A water bath stands in a cabinet bay and needs something under it that catches 2 l of drips. The bay is 725 mm wide between its walls. Measure from the left wall. Two rails 40 mm wide, centred at 20 and 590, run front to back and carry everything. The bath's jacket is 605 x 250, open below, and stands on a 1 mm edge; its ends lie at 3.5 and 608.5, both over the rails. Filled, the bath weighs 70 kg. At the rear, the part must stop against a bulkhead. The jacket's rear face is then 11.5 mm from the bulkhead. A flange on the left wall begins 22 above the rails. Separate end plates, 0.8 thick, will close your part left and right. Thirty a year.

Two litres over a floor this size need little depth, and the flange limits height to 22. I make the sides 18 high. The floor is 264.5 deep overall, so it takes the bath with its rear lip on the bulkhead. Closed by its ends, the tray holds 721 x 263 x 17.2 mm, or 3.3 l.

Floor and both long sides are one strip of 0.8 mm stainless 304 with two bends. Only the short ends are then left to close by welding. The strip is 721.4 long, which makes 723 with the end plates and leaves 2 mm in the bay.

Thin sheet is enough because the bath's end edges stand right over the rails. The floor is pressed there, not bent: 690 N on two edges of 250 x 1 mm is 1.4 MPa. The inside bend radius is 1 mm.

The part in OpenSCAD (millimetres):

```openscad
// Drip tray, drawn from the cabinet's datum: the left wall's face is at x = 530, the bulkhead's at y = 358.5 and the rails' top at z = 72.

$fn = 96;

WIDTH = 1300;
HALF = 20;
BASE_Z = 52;
BASE_TOP = BASE_Z + HALF;
// cheek, stainless sheet, aluminium sheet
CHEEK = 44;
WALL = 1;
PANEL = 1.5;
RIGHT = WIDTH - CHEEK - WALL;
PARTITION_X = 530;
WALL_Y = 360;
BULKHEAD_Y = WALL_Y - PANEL;
// the bath stands in it; its rear lip stops on the bulkhead
TRAY_X = [PARTITION_X + 1, RIGHT - 1];
TRAY_Y = [94, BULKHEAD_Y];
TRAY_H = 18;
TRAY_T = 0.8;
BEND_R = 1; // inside the bends
eps = 0.01;

module at_x(x) {
    translate([x, 0, 0]) rotate([90, 0, 90]) children();
}

// A rectangle from corner a to corner b, its two lower corners rounded.
module trough(a, b, r) {
    hull() {
        for (y = [a[0] + r, b[0] - r])
            translate([y, a[1] + r]) circle(r);
        translate([a[0], a[1] + r]) square([b[0] - a[0], b[1] - a[1] - r]);
    }
}

module tray_section() {
    top = BASE_TOP + TRAY_H;
    difference() {
        trough([TRAY_Y[0], BASE_TOP], [TRAY_Y[1], top], BEND_R + TRAY_T);
        trough([TRAY_Y[0] + TRAY_T, BASE_TOP + TRAY_T], [TRAY_Y[1] - TRAY_T, top + eps], BEND_R);
    }
}

at_x(TRAY_X[0] + TRAY_T)
    linear_extrude(TRAY_X[1] - TRAY_X[0] - 2 * TRAY_T)
        tray_section();
```
